Design the leg of a fruit press that is sold with its legs off, three to a press and all interchangeable, so 4,500 a year. Its upper end slides over a round spigot, 18.5 mm in diameter and 40 mm long, and stops on a 22 mm shoulder. An M6 thread crosses the spigot 20 mm below that shoulder, and the screw goes in from the side facing the press's centre. The leg leans outward at 11 degrees. From shoulder to ground it must give about 285 mm of height, so that a bucket fits under the outlet. It carries 200 N of weight and 65 N sideways at the foot, on wet floors.

Stock S235 tube, 22 x 1.5 mm, fits this job, but it must be ordered with the weld bead inside removed, since a bead can stand taller than the play on the spigot. Its 19 mm bore slides over the spigot with 0.25 mm a side, and its outside matches the shoulder.

Sawn to 292 mm, it gives 292 × cos 11° = 287 mm of height. The sideways push makes 65 N × 292 mm = 19 N m at the top. The weight bends the leg too, because the edge it stands on is 292 × sin 11° − 11 × cos 11° = 45 mm outward of the top: 200 N × 45 mm = 9 N m. The tube's section modulus is 464 mm³, so even if both bend it the same way, 28 N m makes a stress of about 60 MPa, well inside the 235 MPa at which this steel yields.

One 6.5 mm hole goes through one wall only, 20 mm from the upper end, for the M6 screw that draws the tube against the spigot. Both ends are cut square, so the leg stands on the inner edge of its foot. That keeps the work to one saw cut and one drilled hole. The tube is powder coated.

The part in CadQuery (millimetres):

```python
"""Leg, upright: z = 0 is the foot, z = LEG_L the end that meets the shoulder, and -x faces the press's centre."""

import cadquery as cq

LEG_D, LEG_WALL, LEG_L = 22, 1.5, 292
SPIGOT_L = 40
LEG_SCREW_AT = SPIGOT_L / 2  # a screw on the inner side draws the leg tight on the spigot
M6_HOLE = 6.5

screw_hole = (
    cq.Workplane("YZ", origin=(0, 0, LEG_L - LEG_SCREW_AT))
    .circle(M6_HOLE / 2)
    .extrude(-LEG_D)
)

leg = (
    cq.Workplane("XY")
    .circle(LEG_D / 2)
    .circle(LEG_D / 2 - LEG_WALL)
    .extrude(LEG_L)
    .cut(screw_hole)
)

result = leg
```
